The free end of a hoist's load chain is tied to the frame, so that the chain can't run out when the hook reaches its lowest point. Take the middle plane between the two frame plates as datum: their inner faces are 24 mm away on either side, and each 6 mm plate has a 12 mm reamed hole for this part. The last link (6 mm wire, 18 mm pitch, 20 mm wide, 7.2 mm clear inside) is centred 10 mm behind the datum and lies square to a 7.1 mm cross pin. That pin goes in from the side after the frame is closed. The pull may come from any direction round the holes' axis, and reaches 12.5 kN at worst. Yearly need: 2,000.

The part spans the plates like an axle and has to face the pull, so it is turned from bar with an 11.9 mm journal at each end, free to swing in the 12 mm holes. The shoulders stand 47.6 mm apart and trap it between the plates, without screws.

The link sits in a 30 mm long block milled to 20 mm square. A through window, 23 x 8 mm, takes the link edge-on with 1 mm to spare on each side. A 7.2 mm cross hole, 1.8 mm off the axis, takes the pin in double shear.

The link is off centre, so the nearer journal carries 8.6 kN. That bends its root at about 156 MPa. The two cheeks beside the window see roughly 240 MPa at the pin hole. Quenched and tempered 42CrMo4 carries both with a good margin. On the other side of the block an 18 mm shank is enough.

The model, in CadQuery:

```python
"""End anchor. A clevis for the chain's last link; the pin goes in from the side, with the frame closed.

z runs backward along the axis from the front journal's end, which lies 29.8 mm in front of the middle plane between the plates."""

import cadquery as cq

PLATE_T = 6
PLAY = 0.1
ANCHOR_HOLE = 12
ANCHOR_SQUARE = 20
ANCHOR_SLOT = (23, 8)
END_AT = (10, -1.8)
ANCHOR = [(ANCHOR_HOLE - PLAY, PLATE_T), (18, 17.6), (26, 30), (ANCHOR_HOLE - PLAY, PLATE_T)]
CHAIN_PIN_HOLE = 7.2


def at(steps, n=None):
    """Where the nth step of a stepped piece begins."""
    return sum(length for _, length in steps[:n])


SLOT_Z = at(ANCHOR) / 2 + END_AT[0]  # along the anchor


def turned(steps, lead=0.5):
    """A stepped shaft with both ends chamfered."""
    rim = [(d / 2, at(steps, n + k)) for n, (d, _) in enumerate(steps) for k in (0, 1)]
    return (
        cq.Workplane("XZ")
        .polyline([(0, 0), *rim, (0, at(steps))])
        .close()
        .revolve()
        .faces("<Z or >Z")
        .edges()
        .chamfer(lead)
    )


def flats(steps, n, across):
    """What is milled off the nth step to leave a square."""
    d, length = steps[n]
    return (
        cq.Workplane("XY")
        .workplane(offset=at(steps, n))
        .circle(d)
        .rect(across, across)
        .extrude(length)
    )


slot = (
    cq.Workplane("XZ")
    .center(0, SLOT_Z)
    .slot2D(*ANCHOR_SLOT, angle=90)
    .extrude(ANCHOR_SQUARE, both=True)
)
pin_hole = (
    cq.Workplane("YZ")
    .center(END_AT[1], SLOT_Z)
    .circle(CHAIN_PIN_HOLE / 2)
    .extrude(ANCHOR_SQUARE, both=True)
)

anchor = turned(ANCHOR).cut(flats(ANCHOR, 2, ANCHOR_SQUARE)).cut(slot).cut(pin_hole)

result = anchor
```
